Service partners must be able to change a vacuum pump's leaking shaft seal from the coupling side, with the pumping unit left closed. The seal therefore needs a holder that comes out with it.

- Seal: 22 × 32 × 6 mm, with a rubber-covered case.
- Shaft: 21.96 mm under the seal and 19 mm at its free end. Hub and key are taken off first.
- Housing, aluminium: a 38 mm bore with a 56 mm seat facing the coupling. Three M4 threads on a 47 mm circle, one at the top.
- Inward, the pump's drive plate lies 15 mm from the seat.
- Outward, a 50 mm coupling hub turns 10 mm from the seat.
- Oil at up to 1.8 bar stands on the pump side, and vacuum may follow at rest. Neither may leak round the holder.
- Oil temperature: an estimated 70 °C.
- 3,000 a year.

Between the pump's plate and the turning hub there are 25 mm, and the holder has to share them with its own screws.

Its body goes 14.5 mm into the housing, 0.5 mm short of the plate. The rim is 4 mm thick. With 4 mm screw heads on it, 2 mm stay free to the hub.

The seal's seat opens toward the pump, so the oil presses the seal against its shoulder. On the whole holder the oil pushes with 0.18 × π/4 × (38² − 22²) = 136 N, or 45 N for each of three M4 screws.

An O-ring seals the outside. Its groove lies near the rim, behind the seal's seat. Over the seat only 1 mm of wall would remain between the two.

The 24 mm bore passes the journal with 1 mm to spare all round. Every main surface is round, so the part is turned from bar, and only the rim's five holes are drilled afterwards, two of them tapped. Aluminium grows with the housing and keeps the 0.04 mm fit when warm.

With plain screw holes alone, the holder would have nothing to draw it out by. With its screws removed, the squeezed O-ring still grips the bore, and the rim lies flat on its seat with no gap for a lever. The rim therefore has two M4 threads right through, opposite each other on the 47 mm circle and level with the shaft. Two of the holder's own M4 × 12 screws then press on the seat and push it out by up to 12 − 4 = 8 mm, and the O-ring is clear of the bore after 6 mm.

The part in build123d (millimetres):

```python
"""Seal carrier. Comes out with the shaft seal on the coupling side"""

from itertools import pairwise
from math import acos, atan2, cos, hypot, radians, sin, tan
from build123d import *

PORT_X = 40
G34 = 26.44
G34_PITCH = 1.814
G34_DRILL = 24.5
OFFSET = 7.5
INLET_WAY, BALLAST_WAY, OIL_WAY, VENT_WAY = (37, 36), (-PORT_X, 38), (0, -62), (0, 49)
TRANSFER = [(-19, VENT_WAY[1]), (27, VENT_WAY[1])]
JOINT = [(0, -OFFSET, 51), (*INLET_WAY, 13), (*TRANSFER[1], 9.5), (*TRANSFER[0], 9.5), (*BALLAST_WAY, 6.5), (0, -OFFSET, 51), (*OIL_WAY, 6)]
SEAL_D = 32
SEAL_SEAT = 6.2
SEAL_LEAD = 0.8
CARRIER_D, CARRIER_BORE, CARRIER_L, CARRIER_RIM, CARRIER_T, CARRIER_GROOVE = 38, 24, 14.5, 55, 4, 4.2
CARRIER_SCREWS = [(23.5 * cos(radians(a)), 23.5 * sin(radians(a))) for a in (90, 210, 330)]
GROOVE_W = 3.4
CARRIER_RING = 34
PITCH = {4: 0.7, 5: 0.8, 6: 1, 8: 1.25, 12: 1.75, G34: G34_PITCH}
TAP_DRILL = {4: 3.3, 5: 4.2, 6: 5, 8: 6.8, 12: 10.2, G34: G34_DRILL}
DRILL_POINT = 0.182  # of the diameter, at 140 degrees
LEAD = tan(radians(30))  # slope of lead-ins and centre holes
WAY = {"+X": (1, 0, 0), "-X": (-1, 0, 0), "+Y": (0, 1, 0), "-Y": (0, -1, 0), "+Z": (0, 0, 1), "-Z": (0, 0, -1)}
UP, DOWN = (Align.CENTER, Align.CENTER, Align.MIN), (Align.CENTER, Align.CENTER, Align.MAX)


def on(z, *points):
    return [(x, y, z) for x, y in points]


# Hole table: kind, the side that it is cut from, its places, diameter, depth
CARRIER_CUTS = {"screw holes": ("drill", "-Z", on(-CARRIER_T, *CARRIER_SCREWS), 4.5, CARRIER_T),
                "jacking threads": ("tap", "-Z", on(-CARRIER_T, (-23.5, 0), (23.5, 0)), 4, CARRIER_T)}  # two of its own screws push it out


def taut(circles, grow=0):
    """The face inside a line drawn taut, anticlockwise, round circles (x, y, radius)."""
    runs = []
    for (ax, ay, ar), (bx, by, br) in pairwise([(x, y, r + grow) for x, y, r in (*circles, circles[0])]):
        out = atan2(by - ay, bx - ax) - acos((ar - br) / hypot(bx - ax, by - ay))
        runs.append(((ax + ar * cos(out), ay + ar * sin(out)), (bx + br * cos(out), by + br * sin(out)), br))
    with BuildSketch() as outline:
        with BuildLine():
            for (start, end, r), (following, *_) in pairwise([*runs, runs[0]]):
                Line(start, end)
                RadiusArc(end, following, -r)
        make_face()
    return outline.sketch


def cut_holes(table):
    """Takes the features of a hole table out of the part being built."""
    for kind, way, at, d, depth in table.values():
        if kind == "joint":
            with BuildSketch(Plane(at[0])) as groove:
                add(taut(JOINT, d / 2))
                add(taut(JOINT, -d / 2), mode=Mode.SUBTRACT)
            extrude(groove.sketch, -depth, WAY[way], mode=Mode.SUBTRACT)
            continue
        with Locations(*[Plane(p, z_dir=WAY[way]) for p in at]):
            if kind == "ring":
                add(Pos(0, 0, -depth) * make_tube(d + 2 * GROOVE_W, d, depth), mode=Mode.SUBTRACT)
            elif kind == "lead":
                Cone(d / 2, d / 2 + depth * LEAD, depth, align=DOWN, mode=Mode.SUBTRACT)
            else:
                Cylinder(d / 2, depth, align=DOWN, mode=Mode.SUBTRACT)
            if kind == "tap":
                Cylinder(TAP_DRILL[d] / 2, depth + 3 * PITCH[d], align=DOWN, mode=Mode.SUBTRACT)
            if kind == "ream":
                d, depth = round(d - 0.2, 1), depth + 1
                Cylinder(d / 2, depth, align=DOWN, mode=Mode.SUBTRACT)
            if kind in ("drill", "ream", "pin"):
                with Locations((0, 0, -depth)):
                    Cone(0, d / 2, DRILL_POINT * d, align=DOWN, mode=Mode.SUBTRACT)
        if kind == "channel":
            for a, b in pairwise(map(Vector, at)):
                with Locations(Plane((a + b) / 2, b - a, WAY[way])):
                    Box((b - a).length, d, depth, align=DOWN, mode=Mode.SUBTRACT)


def turned(profile, grooves=()):
    """A round body from its outside (radius, z), less its grooves (diameter, from, to)."""
    with BuildPart() as body:
        with BuildSketch(Plane.XZ):
            Polygon((0, profile[0][1]), *profile, (0, profile[-1][1]), align=None)
            for d, z0, z1 in grooves:
                with Locations((d / 2, z0)):
                    Rectangle(d, z1 - z0, align=Align.MIN, mode=Mode.SUBTRACT)
        revolve()
    return body.part


CARRIER_PROFILE = [(CARRIER_D / 2 - 0.5, CARRIER_L), (CARRIER_D / 2 - 0.02, CARRIER_L - 0.8), (CARRIER_D / 2 - 0.02, 0), (CARRIER_RIM / 2, 0), (CARRIER_RIM / 2, -CARRIER_T)]
CARRIER_GROOVES = [(CARRIER_RING, CARRIER_GROOVE - GROOVE_W / 2, CARRIER_GROOVE + GROOVE_W / 2)]


def make_tube(outer, inner, length):
    with BuildPart() as part:
        Cylinder(outer / 2, length, align=UP)
        Hole(inner / 2)
    return part.part


with BuildPart() as part:
    add(turned(CARRIER_PROFILE, CARRIER_GROOVES))
    with Locations((0, 0, CARRIER_L)):
        CounterBoreHole(CARRIER_BORE / 2, SEAL_D / 2, SEAL_SEAT)
        Cone(SEAL_D / 2, SEAL_D / 2 + SEAL_LEAD * LEAD, SEAL_LEAD, align=DOWN, mode=Mode.SUBTRACT)
    cut_holes(CARRIER_CUTS)

result = part.part
```
